At the tail of a cart's roller bed, something has to keep ice stocks from rolling off. It sits on the outer face of an aluminium cross member, 80 mm high and 220 wide, with 8 mm T-slots running across it 20 and 60 mm below its top edge. A stock's iron ring, 282 mm in diameter, arrives over the member 8 to 30 mm above that edge, and should stop in the plane of the outer face. A shoved stock pushes outward with 1,500 N. As soon as the stop leans back a little, this acts at the ring's lower rim, 9 mm above the edge. The cart is used outdoors in dry weather and stored in an unheated hut. One is needed a year.

The push is outward, so the stop is levered off its member. A flat upright plate puts its inner side in the right plane without any bend. I laser cut it from 6 mm S355 and zinc plate it against rust.

Two 6.6 mm holes, 28 mm apart, take M6 studs from the upper slot. The load acts 29 mm above them. The foot reaches 55 mm below, so each stud pulls 1,500 x 84 / 55 / 2 = 1.15 kN. A foot of only 12 mm would more than double that.

The plate is 48 mm wide at the studs. Less the two holes, 34.8 mm carries 43.5 Nm, about 210 MPa against a yield of 355. Above, a 20 mm tongue is enough, since the moment falls toward the load. It ends 35 mm above the member's edge, 5 over the ring. Below, the foot tapers to 20 mm.

CAD program (FreeCAD, mm):

```python
"""Tail stop.

The origin lies midway between the studs on the member's outer face, 20 mm below its top edge; x points up and z outward.
CLEARANCE, RAIL_Z, TOP_SLOT and STOP_TOP are heights above the ground.
"""

import math

import FreeCAD as App
import Part
from FreeCAD import Vector

GRID = 40
HALF = GRID / 2
CLEAR = {2: 2.4, 3: 3.4, 4: 4.5, 5: 5.5, 6: 6.6, 8: 9}
CLEARANCE = 40
RAIL_Z = CLEARANCE + GRID
TOP_SLOT = RAIL_Z + HALF
STOP_T, STOP_W, STOP_TOP, STOP_FOOT, STOP_BOLT = 6, 20, 155, (48, 12, 55), 14  # the foot: wide, above and below its studs
SIDES = (-1, 1)


def outline(*corners):
    """A polygon; the third number rounds each corner."""
    points = [Vector(x, y, 0) for x, y, radius in corners]
    arcs = []
    for i, (x, y, radius) in enumerate(corners):
        point = points[i]
        back = (points[i - 1] - point).normalize()
        ahead = (points[(i + 1) % len(points)] - point).normalize()
        half_angle = back.getAngle(ahead) / 2
        setback = radius / math.tan(half_angle)
        inward = (back + ahead).normalize()
        middle = point + inward * (radius / math.sin(half_angle) - radius)
        arcs.append((point + back * setback, middle, point + ahead * setback))
    edges = []
    for i, (start, middle, end) in enumerate(arcs):
        edges.append(Part.Arc(start, middle, end).toShape())
        edges.append(Part.LineSegment(end, arcs[(i + 1) % len(arcs)][0]).toShape())
    return Part.Face(Part.Wire(edges))


def mirrored(half):
    """The corners of one half, followed by their twins across the first axis."""
    return [*half, *[(c[0], -c[1], *c[2:]) for c in reversed(half) if c[1]]]


def tail_stop_blank():
    foot, high, low = STOP_FOOT[0] / 2, *STOP_FOOT[1:]
    return outline(*mirrored([
        (-low, STOP_W / 2, 3),
        (-high, foot, 3),
        (high, foot, 3),
        (high, STOP_W / 2, 3),
        (STOP_TOP - TOP_SLOT, STOP_W / 2, 2),
    ]))


stop = tail_stop_blank().extrude(Vector(0, 0, STOP_T))
for side in SIDES:
    stop = stop.cut(Part.makeCylinder(CLEAR[6] / 2, STOP_T + 2, Vector(0, side * STOP_BOLT, -1)))

result = stop
Part.show(result)
```
